- Fixed axle of a grooved roller that runs on a hoist rope; it stands out from one side of a carriage plate.
- Datum: the plate's face.
- Plate: 9.5 mm thick, with a 16.5 mm hole; a washer of 3 mm and an M16 nut of 14.8 mm go behind it.
- Two ball bearings, 20 mm bore and 14 mm wide, at 30 to 44 and 96 to 110 mm. A spacer lies between their inner rings. The inner rings may be touched up to 28 mm in diameter.
- A loose shield covers 110 to 114 mm, then comes a thin M16 nut, 8 mm high.
- Load: up to 430 N across the axle, 79 mm from the plate. The axle stands still; the roller turns at 4,000 rpm.
- Wet, greasy surroundings, and a spanner must be able to hold it.
- 240 a year.

Holding the axle while its nuts are tightened needs flats, so I start from hexagon bar, 27 mm across, and leave it unturned for the first 28 mm. That also gives a broad shoulder against the plate. Stainless 303 turns well and needs no coating on the bearing seats.

A nose of 26.5 mm carries the stack from 28 to 30 mm and touches only the inner ring. The seats are 19.99 mm, so the rings slide on by hand. Between them the axle is reduced to 16 mm, which leaves two short lands to hold to size.

At the plate the load gives 430 × 79 = 34 N m. If the M16 stud's root took all of that, it would see about 140 MPa; the clamped shoulder relieves it. The stud is 29 mm long, for plate, washer and nut. The free end is threaded M16 and has a centre hole, because so long an end is turned on the tailstock. In a plain 90° cone, 5 mm wide and 2.5 mm deep, a 60° lathe centre would stand on its point. So the hole is a 60° one, 5.3 mm wide at its mouth, with a 2.5 mm pilot that goes 5.5 mm deep: the centre bears on its flank, and its point, at most 4.6 mm down, stays free.

The part in OpenSCAD (millimetres):

```openscad
// Carrying axle.

$fn = 96;

eps = 0.01;

THIN_NUT_16 = 8;
CARRYING_BEARING = [20, 47, 14];  // bore, outer, wide
SLIP = 0.01;  // comes off a shaft under a bearing's standing ring
LEAD_IN = 0.5;
HEX_CORNERS = 1.2;  // clears a hexagon's corners, in widths across its flats
WAIST_RAMP = 4;
HEX_BAR = 27;
STUD_L = 29;
PLATE_OFF = 79;
CARRYING_L = 70;
CARRYING_HUB_L = 14;
SHIELD_T = 4;
SHIELD_NOSE = 26.5;
AXLE_WAIST = 16;  // between the bearings
CARRYING_FOOT = PLATE_OFF - CARRYING_L / 2 - CARRYING_HUB_L;  // from the plate
CARRYING_SPAN = CARRYING_HUB_L + CARRYING_L - SHIELD_T;  // over both bearings

CENTRE_HOLE = 5.3;  // the mouth of its 60 degree cone
CENTRE_PILOT = 2.5;  // keeps the lathe centre's point free
CENTRE_DEPTH = 5.5;  // the pilot's depth from the end

// Turned from hexagon bar, which stays wherever the contour [radius, z] lies outside it.
module hex_shaft(across, contour) {
    reach = max([for (p = contour) abs(p[1])]) + 1;
    intersection() {
        rotate_extrude()
            polygon([[0, contour[0][1]], each contour, [0, contour[len(contour) - 1][1]]]);
        cylinder(h = 2 * reach, r = across / 2 / cos(30), center = true, $fn = 6);
    }
}

// The M16 end that goes through the carriage plate.
function plate_stud() = [
    [6.5, -STUD_L],
    [8, 1.5 - STUD_L],
    [8, 0],
    [HEX_CORNERS * HEX_BAR / 2, 0]
];

AXLE_NUT_Z = CARRYING_FOOT + CARRYING_SPAN + SHIELD_T;
AXLE_END = AXLE_NUT_Z + THIN_NUT_16 + 1.5;

function axle_waist() =
    let (
        seat = (CARRYING_BEARING[0] - SLIP) / 2,
        low = CARRYING_FOOT + CARRYING_BEARING[2] + 1,
        high = CARRYING_FOOT + CARRYING_SPAN - CARRYING_BEARING[2] - 1
    )
    [
        [seat, low],
        [AXLE_WAIST / 2, low + WAIST_RAMP],
        [AXLE_WAIST / 2, high - WAIST_RAMP],
        [seat, high]
    ];

function carrying_axle_contour() =
    let (
        seat = (CARRYING_BEARING[0] - SLIP) / 2,
        end = AXLE_NUT_Z - 2.5
    )
    [
        each plate_stud(),
        [HEX_CORNERS * HEX_BAR / 2, CARRYING_FOOT - 2],
        [SHIELD_NOSE / 2, CARRYING_FOOT - 2],
        [SHIELD_NOSE / 2, CARRYING_FOOT],
        [seat, CARRYING_FOOT],
        each axle_waist(),
        [seat, end - LEAD_IN],
        [seat - LEAD_IN, end],
        [6.5, end],
        [6.5, end + 3],
        [8, end + 3],
        [8, AXLE_END - 1.5],
        [6.5, AXLE_END]
    ];

module centre_hole() {
    cone_h = CENTRE_HOLE / 2 * sqrt(3);
    translate([0, 0, -cone_h])
        cylinder(h = cone_h + eps, r1 = 0, r2 = (cone_h + eps) / sqrt(3));
    translate([0, 0, -CENTRE_DEPTH])
        cylinder(h = CENTRE_DEPTH + 2 * eps, d = CENTRE_PILOT);
}

difference() {
    hex_shaft(HEX_BAR, carrying_axle_contour());
    translate([0, 0, AXLE_END])
        centre_hole();
}
```
